- Swings a welding torch between the prongs of a robot's forearm and holds the bearing in which the torch rolls.
- Datum: the crossing of swing axis (y) and roll axis (z).
- Prongs' inner faces: y = ±47. Their round ends reach 58 mm from the swing axis.
- Swing reducer at y = −45: spigot 20 mm, eight M4 on 34, screwed from inside. At y = +45: a 50 × 65 × 7 bearing, a slip fit held by retaining compound.
- Roll bearing: 50 × 80 × 13, front face at z = 106, held by a 102 mm ring with six M4 on 91.
- Between the sides run a mitre gear pair in a guard 71 mm wide, and the torch cable. Two M3 screws along z, at x = ±31, y = −26, hold the guard.
- A 4 mm mastering pin comes through the prong on the reducer's side, at x = 0, z = 50, and sets the swing's zero.
- Peak torque: 56 N·m swing, 42 roll.
- Low mass matters. Spatter. 60 a year.

Bearing seats on two crossing axes have to be square to each other for the mitre gears to mesh, so I mill the body from one block of 6061 and bore every seat from machined faces. A casting would need the same boring, and at 60 a year milling saves its pattern.

The shape is a fork with a barrel in front. A 72 mm slot takes the guard and leaves two ears, each 9 mm thick, with 2 mm of play to the prongs. The ears have a 38 mm radius, which leaves 5.5 mm round the 65 mm bearing.

Eight M4 screws pass the swing torque: 56 / 0.017 / 8 = 410 N each, held by friction. Their heads are sunk 4.2 mm into the ear, clear of the gears. The 102 mm barrel leaves 11 mm round the roll bearing for the ring's threads. The body is anodised.

The part in CadQuery (millimetres):

```python
"""Wrist body."""

import cadquery as cq

SIDES = (-1, 1)
PITCH = {3: 0.5, 4: 0.7, 5: 0.8, 6: 1, 8: 1.25, 10: 1.5, 12: 1.75, 16: 2, 18: 1, 20: 2.5, 22: 1.5}
CLEAR = {3: 3.4, 4: 4.5, 5: 5.5, 6: 6.6, 8: 9, 10: 11, 12: 13.5, 16: 17.5}
TAP_DRILL = {3: 2.5, 4: 3.3, 5: 4.2, 6: 5, 8: 6.8, 10: 8.5, 12: 10.2, 16: 14, 18: 17, 20: 17.5, 22: 20.5}
LEAD_IN = 0.8
PLAY = 0.04
RING_GRIP = 0.02
POINT = 0.3
ZERO_D = 4
ZERO_R = {"J2": 131, "J3": 112, "J5": 50}
WRIST_HALF = 45
EAR_R = 38
EAR_INSIDE = 36
WRIST_R = 51
WRIST_BARREL = (82, 106)
WRIST_CAP_PCD = 91
WAVE_OUTPUT_PCD = 34
WAVE_SPIGOT = 20
BEVEL_GUARD_SCREW = (31, -26)
EAR_BEARING = (50, 65, 7)
ROLL_BEARING = (50, 80, 13)


def turned(places, profile):
    """The solid of revolution of (radius, z) corners, at each of the places on a workplane."""
    tool = cq.Workplane("XZ").polyline(profile).close().revolve(360, (0, 0, 0), (0, 1, 0)).val()
    return places.eachpoint(lambda loc: tool.moved(loc), True)


def drilled(places, diameter, depth):
    r = diameter / 2
    return turned(places, [(0, 0), (r, 0), (r, -depth), (0, -depth - POINT * diameter)])


def tapped(places, thread, depth):
    r, pilot, end = thread / 2, TAP_DRILL[thread] / 2, -depth - 2 * PITCH[thread]
    return turned(places, [(0, 0), (r, 0), (r, -depth), (pilot, -depth), (pilot, end), (0, end - 2 * POINT * pilot)])


def sunk(places, diameter, depth):
    """A round recess with a flat floor."""
    return places.circle(diameter / 2).extrude(-depth)


def seat(places, diameter, depth):
    """An H7 recess with a lead-in."""
    r = diameter / 2
    return turned(places, [(0, 0), (r + LEAD_IN, 0), (r, -LEAD_IN), (r, -depth), (0, -depth)])


def wave_screws(plane, y):
    return cq.Workplane(plane, origin=(0, y, 0)).polarArray(WAVE_OUTPUT_PCD / 2, 22.5, 360, 8)


ROLL_AT = WRIST_BARREL[1] - ROLL_BEARING[2]
EAR_SINK = 4.2
BEVEL_GUARD_SCREWS = [(BEVEL_GUARD_SCREW[1], side * BEVEL_GUARD_SCREW[0]) for side in SIDES]
WRIST_PORT = (WRIST_R, 0, (WRIST_BARREL[0] + ROLL_AT) / 2)  # grease for the mitre gears


def make_wrist():
    body = (
        cq.Workplane("XZ")
        .moveTo(-EAR_R, 0)
        .threePointArc((0, -EAR_R), (EAR_R, 0))
        .lineTo(EAR_R, WRIST_BARREL[0])
        .lineTo(-EAR_R, WRIST_BARREL[0])
        .close()
        .extrude(WRIST_HALF, both=True)
    )
    barrel = cq.Workplane("XY", origin=(0, 0, WRIST_BARREL[0])).circle(WRIST_R).extrude(WRIST_BARREL[1] - WRIST_BARREL[0])
    slot = (
        cq.Workplane("YZ")
        .center(0, -12)
        .rect(2 * EAR_INSIDE, 2 * EAR_R + 24)
        .extrude(WRIST_R, both=True)
        .edges("|X")
        .fillet(8.5)
    )
    body = body.union(barrel).cut(slot)

    top = cq.Workplane("XY", origin=(0, 0, WRIST_BARREL[1]))
    body = (
        body.cut(seat(top, ROLL_BEARING[1], ROLL_BEARING[2]))
        .cut(sunk(cq.Workplane("XY", origin=(0, 0, ROLL_AT)), 68, ROLL_AT - EAR_INSIDE + 8))
        .cut(tapped(top.polarArray(WRIST_CAP_PCD / 2, 30, 360, 6), 4, 10))
    )

    bearing_ear = cq.Workplane("ZX", origin=(0, WRIST_HALF, 0))
    wave_ear = cq.Workplane("XZ", origin=(0, -WRIST_HALF, 0))
    body = (
        body.cut(seat(bearing_ear, EAR_BEARING[1] + RING_GRIP + PLAY, WRIST_HALF - EAR_INSIDE + 1))
        .cut(seat(wave_ear, WAVE_SPIGOT, 10))
        .cut(drilled(wave_screws("XZ", -WRIST_HALF), CLEAR[4], 10))
        .cut(drilled(wave_ear.pushPoints([(0, ZERO_R["J5"])]), ZERO_D, 6))
        .cut(sunk(wave_screws("ZX", -EAR_INSIDE), 7.5, EAR_SINK))
    )

    return (
        body.cut(tapped(cq.Workplane("YX", origin=(0, 0, EAR_R)).pushPoints(BEVEL_GUARD_SCREWS), 3, 9))
        .cut(tapped(cq.Workplane("YZ", origin=WRIST_PORT), 5, 20))
    )


result = make_wrist()
```
